At the front left corner of a cabinet's base, a decorative foot turns the side plinth's moulding round the corner and ends short, leaving the middle of the front open. The plinth is 77 mm high, 32 mm thick at the bottom and 16 mm at the top, with a groove in its face 26 mm up; it meets the foot at a right angle. Measured from the inner corner and the foot's underside, the cabinet's bottom board rests 77 mm up and sends down two 8 mm dowels, 19 mm long, at 30 and 94 along and 8 mm in front of the inner face, and a floor glide with a 16 mm head and a 5 mm peg, 10 mm long, sits 40 along and 16 in front. With the cabinet loaded and leaning forward the glide may bear 800 N; 2,000 are needed a year, in cream, for indoor use.

The moulding has to run on unbroken, so the foot repeats the plinth's section and meets it in a 45 degree mitre. I make it in MDF, moulded, mitred and painted.

Two 6 mm dowels, 12 and 42 mm up, locate the glued mitre. They pass below and above the face groove. Their holes reach 19 mm out from the inner face, so near the top, where the strip is only 16 mm thick, they would break through.

The sole runs 108 mm from the inner corner and the top 172 mm. Between them a routed cove of 70 mm radius ends in a 14 mm nose, which lightens the foot but keeps full height over both board dowels. Their holes are 19.5 mm deep. Under a 16 mm glide head, less its 5 mm peg hole, 800 N is about 4.4 MPa on the sole, which MDF should bear. A jig holds the shaped strip for boring.

The model, in FreeCAD:

```python
"""Left foot, lying on its back: x runs along it from the inner corner, y up from the underside, z out from the inner face."""

import math

import FreeCAD as App
import Part
from FreeCAD import Vector

PLINTH_H = 77
SYSTEM_D = 5
HOLE_DEPTH = 12.5
DOWEL_D, PIN_D, DOWEL_L, DOWEL_IN = 8, 6, 30, 11  # carcass and mitre dowels
DOWEL_DEPTH = DOWEL_L - DOWEL_IN + 0.5
PIN_DEPTH = DOWEL_L / 2 + 0.5
PLINTH_T = 32
PLINTH_TOP = 16
TOE_H = 5
TOE_R = 3
BELLY, VALLEY, VALLEY_D = (40, 24.5), (26, 22.5), 3  # height and thickness; the quirk lies in the valley
FOOT_L, FOOT_SOLE, COVE_END, COVE_R, NOSE_R = 172, 108, (162, 64), 70, 14  # from the inner corner
FOOT_DOWEL_XS = (30, 94)
PLINTH_PIN_ZS = (12, 42)
PLINTH_PIN_T = 6
GLIDE_SETBACK = 40
QUIRK_W = 2.4


def tangent_arc(before, start, end):
    """Arc from start to end that carries on the line from before to start."""
    tangent = (start - before).normalize()
    chord = end - start
    half = chord.Length / 2
    chord.normalize()
    middle = start + (tangent + chord) * (half / (1 + tangent.dot(chord)))
    return Part.Arc(start, middle, end).toShape()


def radius_arc(start, end, radius):
    """Minor arc in the XY plane, bulging to the left of its chord, or to the right if radius is negative."""
    chord = end - start
    half = chord.Length / 2
    sag = math.copysign(abs(radius) - math.sqrt(radius**2 - half**2), radius)
    left = Vector(-chord.y, chord.x, 0).normalize()
    return Part.Arc(start, (start + end) * 0.5 + left * sag, end).toShape()


def plinth(length):
    below, above, level = VALLEY[0] - QUIRK_W / 2, VALLEY[0] + QUIRK_W / 2, VALLEY[1]
    top = Vector(-PLINTH_T, PLINTH_H, PLINTH_TOP)
    belly = Vector(-PLINTH_T, *BELLY)
    quirk = Vector(-PLINTH_T, above, level)
    toe_back = Vector(-PLINTH_T, TOE_H, PLINTH_T)
    toe_front = Vector(-PLINTH_T, TOE_R, PLINTH_T)
    toe_under = Vector(-PLINTH_T, 0, PLINTH_T - TOE_R)
    face_line = Part.makePolygon([
        quirk,
        Vector(-PLINTH_T, above, level - VALLEY_D),
        Vector(-PLINTH_T, below, level - VALLEY_D),
        Vector(-PLINTH_T, below, level),
        toe_back,
        toe_front,
    ])
    back_line = Part.makePolygon([
        toe_under,
        Vector(-PLINTH_T, 0, 0),
        Vector(-PLINTH_T, PLINTH_H, 0),
        top,
    ])
    profile = Part.Wire(
        [Part.makeLine(top, belly), tangent_arc(top, belly, quirk)]
        + face_line.Edges
        + [tangent_arc(toe_back, toe_front, toe_under)]
        + back_line.Edges
    )
    strip = Part.Face(profile).extrude(Vector(length + PLINTH_T, 0, 0))
    # mitre at the inner corner
    mitre = Part.Face(Part.makePolygon([
        Vector(0, -PLINTH_H, 0),
        Vector(-2 * PLINTH_T, -PLINTH_H, 2 * PLINTH_T),
        Vector(-2 * PLINTH_T, -PLINTH_H, 0),
        Vector(0, -PLINTH_H, 0),
    ])).extrude(Vector(0, 3 * PLINTH_H, 0))
    pins = [
        Part.makeCylinder(PIN_D / 2, PIN_DEPTH, Vector(-PLINTH_PIN_T, y, PLINTH_PIN_T), Vector(1, 0, 1))
        for y in PLINTH_PIN_ZS
    ]
    return strip.cut(mitre).cut(pins)


sole = Vector(FOOT_SOLE, 0, 0)
cove_end = Vector(*COVE_END, 0)
nose_end = Vector(FOOT_L, PLINTH_H, 0)
toe_outline = Part.Wire(
    [radius_arc(sole, cove_end, COVE_R), radius_arc(cove_end, nose_end, -NOSE_R)]
    + Part.makePolygon([
        nose_end,
        Vector(FOOT_L + 10, PLINTH_H, 0),
        Vector(FOOT_L + 10, 0, 0),
        sole,
    ]).Edges
)
toe_cut = Part.Face(toe_outline).extrude(Vector(0, 0, 3 * PLINTH_T))
toe_cut.translate(Vector(0, 0, -PLINTH_T))

holes = [
    Part.makeCylinder(DOWEL_D / 2, DOWEL_DEPTH, Vector(x, PLINTH_H, PLINTH_TOP / 2), Vector(0, -1, 0))
    for x in FOOT_DOWEL_XS
]
holes.append(
    Part.makeCylinder(SYSTEM_D / 2, HOLE_DEPTH, Vector(GLIDE_SETBACK, 0, PLINTH_T / 2), Vector(0, 1, 0))
)

foot = plinth(FOOT_L).cut(toe_cut).cut(holes).removeSplitter()

result = foot
Part.show(result)
```
